Pressing a toy robot's chest starts a recording. The button fills a window in the 2 mm chest wall and swings about an axis across the toy, which is the datum. The window is 27.2 mm wide and runs from 2.4 to 22.1 mm below the axis. The chest's outside lies about 4.5, 10 and 13 mm ahead of the axis at 0, 13 and 23 mm below it. Two cradles, 2.15 mm in bore and 3.8 mm wide, are centred 8.1 mm to each side. They are open to the rear, and a screwed keeper closes them once the button is in. A switch's 3 mm plunger ends 9.5 mm ahead and 17.4 mm below; it takes 2 N, closes after 0.25 mm and is solid after 0.6 mm. Its board's face lies 6 mm ahead, from 10.4 mm below the axis downward. A hand may push with 50 N. Yearly need: 200,000.

The switch must close easily and never take the hand's 50 N. A foot in the button rests on the plunger. Pressed squarely in its middle, 15.1 mm from the axis, the button closes the switch with 2 × 17.4 / 15.1 = 2.3 N.

Two stops of 2.2 mm stand 0.44 mm off the board, 19 mm below the axis. They land when the plunger has moved 0.4 mm: past closing, and short of solid. At 50 N they carry about 40 N, or 5 MPa.

Trunnions of 2 mm on a tongue lie in the cradles. Two wings reach about 1.6 mm behind the wall at the sides and keep the button in. It stands 0.6 mm proud with a rounded edge, and has 0.3 mm of play at the sides and 0.5 mm below for its swing. Three dots mark it.

It is moulded in black ABS, hollow behind with side walls of 1.3 mm, so that the face doesn't sink.

The part in build123d (millimetres):

```python
"""Chest button. The toy faces -x, and z points up. The brief's datum, the hinge's axis, runs along y at x = -15, z = 61.4."""

from functools import cache
from math import cos, degrees, pi, radians, sin, tan
from build123d import *

WALL = 2
DRAFT = 0.7
SEAM = -2  # where the front and rear shells meet
QUARTER = [(1, 0), (0.99, 0.27), (0.96, 0.52), (0.89, 0.76), (0.74, 0.91), (0.42, 0.98), (0, 1)]
AXLE_Z = 28
DRUM_R = 25.3
BODY_HALF = 31.5
BODY_RIBS = [
    ((-2, 80), (-2, 80, 21.8), 22.2), ((-12, 76), (-10, 75, 21.4), 22.4), ((-20, 61), (-18, 59.5, 19.5), 24.5), ((-25.5, 48), (-24.2, 47, 19), 27),
    ((-28.8, 38), (-28.4, 37.4, 19), 28), ((-29.4, 28.5), (-29.4, 28, 19), 28), ((-26.8, 19.5), (-27.4, 19.5, 19), 28), ((-21.5, 11.8), (-22.6, 12, 18), 28),
    ((-14.5, 7.6), (-16, 7.2, 17), 28), ((-8.3, 6.3), (-9.2, 5.4, 17), 28), ((-2, 5.9), (-2, 4.9, 17), 28), ((6, 6.3), (6, 5.5, 17), 28),
    ((18, 7), (16, 7, 19), 28), ((32, 9.5), (27, 11.5, 21.5), 27), ((39.5, 20), (35, 21, 22.5), 26), ((41, 34), (39, 34, 22.3), 25.5),
    ((40.5, 52), (40, 51, 21.4), 23.8), ((39.5, 78), (39, 76, 20.8), 22.6), ((28, 80), (27, 80, 21.3), 22.3), ((10, 80), (10, 80, 21.6), 22.2),
]
BUTTON = (13.4, 39.7, 58.8, 49.3)
BUTTON_PROUD = 0.6
BUTTON_EDGE = 0.5
BUTTON_FLOAT = 0.15
WING_T = 1.7
HINGE_X, HINGE_Z, HINGE_D, HINGE_HALF, CRADLE_Y, CRADLE_W = -15, 61.4, 2, 6, 8.1, 3.8
BUTTON_STOP, BUTTON_STROKE = (8.4, 42.4), 0.4  # y, z; the stroke at the switch
BUTTON_DOT_Z, BUTTON_DOT_PITCH, BUTTON_DOT_D = 43.6, 4, 1.3
CHEST_X = -21
KEY_Z = 44
KEY_H = 3.5
KEY_D = 3
BUTTON_SWING = degrees(BUTTON_STROKE / (HINGE_Z - KEY_Z))


def slab(x0, x1, y0, y1, z0, z1):
    return Solid.make_box(x1 - x0, y1 - y0, z1 - z0, Plane((x0, y0, z0)))


def facing(start, end):
    """A plane at start that faces end; its width runs along y if it faces along x, and else along x."""
    way = Vector(end) - Vector(start)
    return Plane(start, (0, 1, 0) if abs(way.X) > 1e-6 else (1, 0, 0), way), way.length


def post(start, end, d, draft=DRAFT):
    """A boss, pin or hole of diameter d at start, which narrows toward end by its draft."""
    plane, length = facing(start, end)
    return Solid.make_cone(d / 2, d / 2 - length * tan(radians(draft)), length, plane) if draft else Solid.make_cylinder(d / 2, length, plane)


def bar(start, end, width, height, r=0, draft=DRAFT):
    """A rib, pad or pocket of that section at start, which narrows toward end by its draft."""
    plane, length = facing(start, end)
    with BuildPart() as rib:
        with BuildSketch(plane):
            if 2 * r >= min(width, height):
                SlotOverall(max(width, height), min(width, height), rotation=90 * (height > width))
            elif r:
                RectangleRounded(width, height, r)
            else:
                Rectangle(width, height)
        extrude(amount=length, taper=draft)
    return rib.part.solid()


def both(*shapes):
    return [copy for shape in shapes for copy in (shape, shape.mirror(Plane.XZ))]


def closed(points):
    return Wire([Edge.make_spline(points, periodic=True, parameters=list(range(len(points) + 1)))])


def outline(x, half, z0, z1, mid, grown=0):
    """The points of the crowned outline across x, from the bottom on."""
    upper = QUARTER + [(-u, v) for u, v in QUARTER[-2::-1]]
    ring = [Vector(x, (half + grown) * u, mid + v * (grown + (z1 - mid if v > 0 else mid - z0))) for u, v in upper + [(u, -v) for u, v in upper[-2:0:-1]]]
    return ring[18:] + ring[:18]


def crowned(size, x0, grown0, x1, grown1):
    return Solid.make_loft([closed(outline(x0, *size, grown0)), closed(outline(x1, *size, grown1))], ruled=True)


def eased(guide):
    """Two points of a smooth curve for each inner corner of a guide polygon."""
    return [p for a, b, c, d in zip(guide, guide[1:], guide[2:], guide[3:]) for p in ((a + b * 4 + c) / 6, (a + b * 23 + c * 23 + d) / 48)]


def lofted(rings, depth, axis):
    """The solid through rings of points, sunk by depth all round, with flat ends across axis."""
    wires = []
    for j, ring in enumerate(rings):
        before, after = rings[max(j - 1, 0)], rings[min(j + 1, len(rings) - 1)]
        sunk = [p - (ring[(i + 1) % len(ring)] - ring[i - 1]).cross(after[i] - before[i]).normalized() * depth for i, p in enumerate(ring)]
        if j in (0, len(rings) - 1):
            level = sum(p.dot(axis) for p in sunk) / len(sunk)
            sunk = [p + axis * (level - p.dot(axis)) for p in sunk]
        wires.append(closed(sunk))
    return Solid.make_loft(wires)


@cache
def body_skin(depth=0):
    ribs, step = [], 2 * pi / len(BODY_RIBS)
    for k, ((x0, z0), (x1, z1, half), root) in enumerate(BODY_RIBS):
        middle, shoulder = Vector(x0, 0, z0), Vector(x1, 0, z1)
        drum = Vector(SEAM, 0, AXLE_Z) + Vector(-sin(k * step), 0, cos(k * step)) * DRUM_R * 3 / (2 + cos(step))
        crest = middle * 0.85 + shoulder * 0.15
        guide = [(crest, -0.6 * half), (middle, 0), (crest, 0.6 * half), (shoulder, half), (drum * 0.7 + shoulder * 0.3, (half + root) / 2), (drum, root),
                 *((drum, BODY_HALF + beyond) for beyond in (-1, 2, 5, 8))]
        right = eased([p + Vector(0, y, 0) for p, y in guide])[:-1]
        ribs.append(right[::-1] + [Vector(p.X, -p.Y, p.Z) for p in right[1:]])
    return lofted([eased([*ring[-2:], *ring, ring[0]]) for ring in zip(*ribs)], depth, Vector(0, 1, 0))


def sunk(skin, tool, shift):
    """What a tool takes from a skin, down to where the shifted skin lies."""
    return tool - skin.moved(Location(shift))


def raised(skin, tool, shift):
    return tool & skin.moved(Location(shift))


(stop_y, stop_z), top, reach = BUTTON_STOP, BUTTON[2], CRADLE_Y + CRADLE_W / 2
outside, hollow = crowned(BUTTON, -32, -0.2, -14, 0.05), crowned(BUTTON, -32, -1.5, -14, -1.25)
with BuildPart() as button:
    add(raised(body_skin(), outside, (-BUTTON_PROUD, 0, 0)))
    fillet(button.faces().sort_by(Axis.X)[0].edges(), BUTTON_EDGE)
    # Two wings behind the window keep it in
    add(raised(body_skin(WALL), bar((-32, 0, BUTTON[3]), (-14, 0, BUTTON[3]), 2 * BUTTON[0] + 3.6, 12, 1, 0), (BUTTON_FLOAT, 0, 0)))
    add(body_skin(WALL).moved(Location((BUTTON_FLOAT + WING_T, 0, 0))), mode=Mode.SUBTRACT)
    add(raised(body_skin(), hollow, (1.3, 0, 0)), mode=Mode.SUBTRACT)
    # A plunger on the switch, and two stops that land on the board before the switch is solid
    gap = radians(BUTTON_SWING) * (HINGE_Z - stop_z)
    feet = [post((CHEST_X - KEY_H, 0, KEY_Z), (-30, 0, KEY_Z), KEY_D, -DRAFT), *both(post((CHEST_X - gap, stop_y, stop_z), (-30, stop_y, stop_z), 2.2, -DRAFT))]
    add([foot & body_skin() for foot in feet])
    # The hinge's tongue and trunnions
    front, back = HINGE_X - HINGE_D / 2, HINGE_X + HINGE_D / 2
    add([(outside - hollow) & slab(front - 2.5, back, -HINGE_HALF, HINGE_HALF, BUTTON[3], HINGE_Z), slab(front, back, -HINGE_HALF, HINGE_HALF, top - 1, HINGE_Z),
         post((HINGE_X, -reach, HINGE_Z), (HINGE_X, reach, HINGE_Z), HINGE_D, 0)])
    add([sunk(body_skin(), post((-32, k * BUTTON_DOT_PITCH, BUTTON_DOT_Z), (-24, k * BUTTON_DOT_PITCH, BUTTON_DOT_Z), BUTTON_DOT_D, 0), (-0.05, 0, 0)) for k in (-1, 0, 1)], mode=Mode.SUBTRACT)

result = button.part
```
